Two vacuum ejectors and a small air and signal distributor ride on the lifting head of a board handling machine. They need a carrier under the head where a fitter can reach their filters and plugs. The head offers two parallel rails with 8 mm slots for M8 on their undersides; they run from left to right, 150 mm in front of and behind the head's middle. An ejector is 110 x 70 mm and weighs 0.55 kg; the distributor is 70 mm square and weighs 0.25 kg. Each is held by two M5 screws 86 mm apart, through ears 3 mm thick. A 10 mm air hose and an 8 mm cable drop out of the mast side by side, 12 mm to the left of the middle, and must not chafe. The head accelerates with every board. Yearly need: 40.

One flat plate across both rails carries everything. Since it moves with every board it is aluminium, 6061-T6, at about 3.3 kg; the same plate in steel would weigh nearly 10 kg. It is laser-cut, tapped and anodised.

The plate is 440 x 350 x 8 mm. Four 9 mm holes at 180 and 150 mm from the middle meet the rails' slots. An M5 x 10 screw through a 3 mm ear gets 7 mm of thread and does not poke out above.

The ejectors sit 140 mm to each side, which leaves 170 mm free between them. In that gap a 50 mm hole lies on the line of hose and cable and takes a plastic bush. The distributor sits 110 mm off the middle, so its body starts 50 mm from the hole's edge and the lines have room to turn. All units hang below, in the open. The rims are broken by 0.4 mm on both faces.

The part in CadQuery (millimetres):

```python
"""Valve plate."""

import cadquery as cq

CLEAR = {4: 4.5, 5: 5.5, 6: 6.6, 8: 9, 10: 11, 12: 13.5, 16: 18, 20: 22}
EDGE_BREAK = 0.4  # on the plate's outer edges, which a hand meets
PLATE_R = 8
PORT_D = 50
EAR = 16
Z_CHAIN_X = -12
HEAD_CROSS_Y = (150, 770)
VALVE_PLATE, VALVE_PLATE_BOLTS, MANIFOLD, EJECTOR, EJECTOR_X = (440, 350, 8), 360, (70, 70, 40), (110, 70, 45), 140
MANIFOLD_Y = 110


def both(size):
    return (-size / 2, size / 2)


def ears(size):
    return [(0, v) for v in both(size[1] + EAR)]


units = [(u, MANIFOLD_Y + v) for u, v in ears(MANIFOLD)] + [(x + u, v) for x in both(2 * EJECTOR_X) for u, v in ears(EJECTOR)]

result = (
    cq.Workplane("XY")
    .box(*VALVE_PLATE, centered=(True, True, False))
    .edges("|Z")
    .fillet(PLATE_R)
    .faces("|Z")
    .edges()
    .chamfer(EDGE_BREAK)
    .faces(">Z")
    .workplane(origin=(0, 0, 0))
    .rarray(VALVE_PLATE_BOLTS, 2 * HEAD_CROSS_Y[0], 2, 2)
    .hole(CLEAR[8])
    .faces(">Z")
    .workplane(origin=(0, 0, 0))
    .pushPoints(units)
    .hole(5)
    .faces(">Z")
    .workplane(origin=(0, 0, 0))
    .pushPoints([(Z_CHAIN_X, 0)])
    .hole(PORT_D)
)
```
